- Closes the exhaust valve chamber of a dry vacuum pump, and guides and stops the valve's pad.
- Datum: the flat face round the chamber's mouth, 50 mm across. Depths run inwards on one axis.
- Mouth: M33 × 1.5 thread, 13 mm deep, with a recess 38 mm wide and 1.5 mm deep for an O-ring of 33 × 2 mm.
- The valve seat lies 31 mm deep. The rubber pad is 16 mm wide and 4 mm thick, with a stem 5 mm thick and 12 mm long on its back. It must lift 3 mm and no more.
- A spring, 10 mm outside with 0.6 mm wire, stands on the pad and is 16 mm long with the valve shut.
- A fan begins 7 mm outside the face.
- Warm oxygen and water vapour. Opened yearly by hand. 4,000 a year.

One turned piece can do all three jobs on one axis: seal, guide and stop. Stainless steel 304 stands wet oxygen and a thread that is undone every year.

The threaded part ends 11 mm deep, which gives the spring its 16 mm. From there a spigot of 8 mm runs down inside the spring and ends 24 mm below the face. The pad's back rests at 27 mm, so it meets the spigot after exactly 3 mm.

A bore of 5.3 mm, 13 mm deep, guides the 5 mm stem. It holds 9 mm of the stem with the valve shut, and leaves 1 mm beyond its end when fully open.

The head is 44 mm across and seats metal to metal, so the recess alone sets the O-ring's squeeze: 2 mm down to 1.5, or 25%. It is only 4 mm thick and clears the fan by 3 mm. That leaves no height for a hexagon on top, so two 4 mm holes, 14 mm apart, take a pin spanner.

The part in build123d (millimetres):

```python
"""Valve cover."""

from build123d import *

COVER_M = 33
PORT_L = 11
GLAND_H = 1.5
VALVE_SEAT_X = 27
VALVE_TOP_X = 58
VALVE_LIFT = 3
PAD_T = 4
SPIGOT_L = VALVE_TOP_X - VALVE_SEAT_X - PAD_T - VALVE_LIFT


def rod(d, z0, z1, at=(0, 0)):
    return Solid.make_cylinder(d / 2, abs(z1 - z0), Plane((*at, min(z0, z1))))


def turned(*profile):
    with BuildPart() as p:
        with BuildSketch(Plane.XZ):
            Polygon(*profile, align=None)
        revolve(axis=Axis.Z)
    return p.part


def threaded_end(thread):
    """Chamfer, thread, relief and the land for the O-ring, below z = 0."""
    r = thread / 2
    return [(r - 1.2, -PORT_L), (r, 1.2 - PORT_L), (r, -4.5), (r - 1.2, -4.5), (r - 1.2, -GLAND_H), (r, -GLAND_H), (r, 0)]


with BuildPart() as p:  # its spigot guides and stops the pad; holes for a 14 mm pin spanner
    add(turned((0, -SPIGOT_L), (4, -SPIGOT_L), (4, -PORT_L), *threaded_end(COVER_M), (22, 0), (22, 4), (0, 4)))
    add([rod(5.3, -SPIGOT_L, 13 - SPIGOT_L), rod(4, 0, 4, (7, 0)), rod(4, 0, 4, (-7, 0))], mode=Mode.SUBTRACT)

result = p.part
```
